The coil of a solenoid valve needs an insulating former with at least 110 mm² of winding section, for a winding that gives off up to about 5 W. It slides over a 12 mm steel tube inside a housing of 24.5 mm bore and stands on a flat steel ring, the datum; the housing's roof is 26.8 mm above, and between roof and former lies a wave washer, 15.2 to 22 mm in diameter, that presses with 35 N at a height of 0.9 mm. It stays outside the gas, indoors at up to 40 °C, and 1,500 a year are wound by machine.

Plastic here takes room from copper, so the walls are about 1 mm. The former is 25.9 mm high, which leaves the washer its 0.9 mm, and 24 mm across, 0.25 mm clear of the housing all round. Between the cheeks that gives a winding section of 4.9 by about 23.7 mm, or 116 mm².

The bore is 12.2 mm at its narrowest, 16 mm up, and opens to 12.5 mm at both ends. Two core pins meet at that waist and pull out either way. The former thus sits close on the tube at one place and has draft everywhere else.

The cheeks are 1 mm thick at the edge and 1.2 mm at the root. This taper frees the two slides that form the winding room, and thickens the cheek where the winding pushes it outward. The washer presses on the cheek above the winding, which backs it.

I mould it in PBT with 30% glass, which insulates and stays stiff when the coil is warm.

The part in CadQuery (millimetres):

```python
"""Bobbin."""

import cadquery as cq

HOUSING_H = 42
SPACER_H = 7.2
ROOF = 8
COIL_D, BOBBIN_BORE, BOBBIN_WALL, WAIST, WAVE_H = 24, 12.2, 1, 16, 0.9
BOBBIN_H = HOUSING_H - ROOF - WAVE_H - SPACER_H


def turn(*points):
    """Revolves a half section of (diameter, z) points about z."""
    half = cq.Workplane("XZ").polyline([(d / 2, z) for d, z in points]).close()
    return half.revolve(360, (0, 0, 0), (0, 1, 0))


def make_coil():  # fills the room between the bobbin's drafted cheeks
    barrel, root = BOBBIN_BORE + 2 * BOBBIN_WALL, BOBBIN_WALL + 0.2
    coil = turn((barrel, root), (COIL_D, BOBBIN_WALL), (COIL_D, BOBBIN_H - BOBBIN_WALL), (barrel, BOBBIN_H - root))
    return coil.edges("%CIRCLE").edges(cq.selectors.RadiusNthSelector(0)).fillet(0.4)


mouth, winding = BOBBIN_BORE + 0.3, make_coil()
bobbin = turn((mouth, 0), (COIL_D, 0), (COIL_D, BOBBIN_H), (mouth, BOBBIN_H), (BOBBIN_BORE, WAIST)).cut(winding)

result = bobbin
```
